- The grip on one side of a pocket knife, warm in the hand, which the owner can sand and refinish.
- Measured from the handle's nose on the centreline, x to the tail, back at −y.
- Sits on a flat brass plate with an R7 nose, an R7.5 tail that ends at x = 100, and R1250 sides tangent to both.
- Butts against a metal bolster at x = 17.2. The bolster is 2.8 mm thick; its rim is upright for 1.5 mm, then R2, blended at R0.6 into the flat. The two must feel like one surface.
- Two spring pins pass through to the plate, with heads 2.4 mm across over the full depth, at (53.3, −5.5) and (91.7, 0). They clamp on metal, not on this part.
- Two 1.6 mm rivets at (24.5, 0) and (76, 0) hold it down, with 90° heads 2.4 mm across, flush outside.
- Rain, sweat, hand washing, occasional oil.
- 20,000 a year, and the same number mirrored.

Rosewood meets the wish for a warm grip that can be sanded again: it is dense, oily and solid through its 2.8 mm. The grain runs lengthwise, so the long, slim shape is strong along its length.

The outline and rim continue those of the bolster, and the front end is square to close the joint.

The spring pin holes are a plain 2.4 mm right through, since those heads must reach the brass. The middle one leaves 1.3 mm of wood to the back edge at the base and less at the rounded rim. This is the part's weak spot, so the pin head should only just fill its hole.

The rivet holes are 1.6 mm, with 90° countersinks 0.4 mm deep on the outside. They pull the wood onto the plate.

Scales are routed from dried slabs, drilled, then sanded and oiled. Routing suits wood, which a press would split.

The model, in FreeCAD:

```python
"""Upper scale."""

import FreeCAD as App
import Part
from FreeCAD import Vector
from math import asin, cos, radians, sin, tan

LENGTH = 100
NOSE_R, TAIL_R, SIDE_R = 7, 7.5, 1250
BOLSTER_L = 17.2
COVER_T = 2.8  # bolsters and scales
RIM_LAND, RIM_R, BLEND_R = 1.5, 2, 0.6  # their rim rises upright, curves in, and blends into the flat face
MIDDLE_PIN, REAR_PIN = (53.3, -5.5), (91.7, 0)
RIVETS = [(24.5, 0), (76, 0)]
RIVET_D, RIVET_HEAD_ANGLE = 1.6, 90
HEAD_D = 2.4


def handle_outline():
    """Round nose and tail, joined by two long tangent arcs."""
    span, to_nose, to_tail = LENGTH - NOSE_R - TAIL_R, SIDE_R - NOSE_R, SIDE_R - TAIL_R
    widest = (span**2 + to_nose**2 - to_tail**2) / (2 * span)
    swell, taper = asin(widest / to_nose), asin((span - widest) / to_tail)
    nose_x, nose_y = NOSE_R - NOSE_R * sin(swell), NOSE_R * cos(swell)
    tail_x, tail_y = LENGTH - TAIL_R + TAIL_R * sin(taper), TAIL_R * cos(taper)
    side_x, side_y = NOSE_R + widest, SIDE_R - to_nose * cos(swell)
    nose_top, nose_bottom = Vector(nose_x, nose_y, 0), Vector(nose_x, -nose_y, 0)
    tail_top, tail_bottom = Vector(tail_x, tail_y, 0), Vector(tail_x, -tail_y, 0)
    arcs = [
        Part.Arc(nose_top, Vector(0, 0, 0), nose_bottom),
        Part.Arc(nose_bottom, Vector(side_x, -side_y, 0), tail_bottom),
        Part.Arc(tail_bottom, Vector(LENGTH, 0, 0), tail_top),
        Part.Arc(tail_top, Vector(side_x, side_y, 0), nose_top),
    ]
    return Part.Wire([arc.toShape() for arc in arcs])


def top_edges(shape):
    return max(shape.Faces, key=lambda face: face.CenterOfMass.z).Edges


def cover():
    """Bolster and scale share one face and one rim."""
    above = Part.makeBox(3 * LENGTH, LENGTH, RIM_R, Vector(-LENGTH, -LENGTH / 2, COVER_T))
    body = Part.Face(handle_outline()).extrude(Vector(0, 0, RIM_LAND + RIM_R))
    body = body.makeFillet(RIM_R, top_edges(body)).cut(above)
    return body.makeFillet(BLEND_R, top_edges(body))


wood = cover().cut(
    Part.makeBox(2 * BOLSTER_L, LENGTH, LENGTH, Vector(-BOLSTER_L, -LENGTH / 2, -LENGTH / 2))
)
for x, y in [MIDDLE_PIN, REAR_PIN]:
    wood = wood.cut(Part.makeCylinder(HEAD_D / 2, COVER_T, Vector(x, y, 0)))

head_depth = HEAD_D / 2 / tan(radians(RIVET_HEAD_ANGLE / 2))
for x, y in RIVETS:
    wood = wood.cut(Part.makeCylinder(RIVET_D / 2, COVER_T, Vector(x, y, 0)))
    wood = wood.cut(Part.makeCone(0, HEAD_D / 2, head_depth, Vector(x, y, COVER_T - head_depth)))

result = wood
Part.show(result)
```
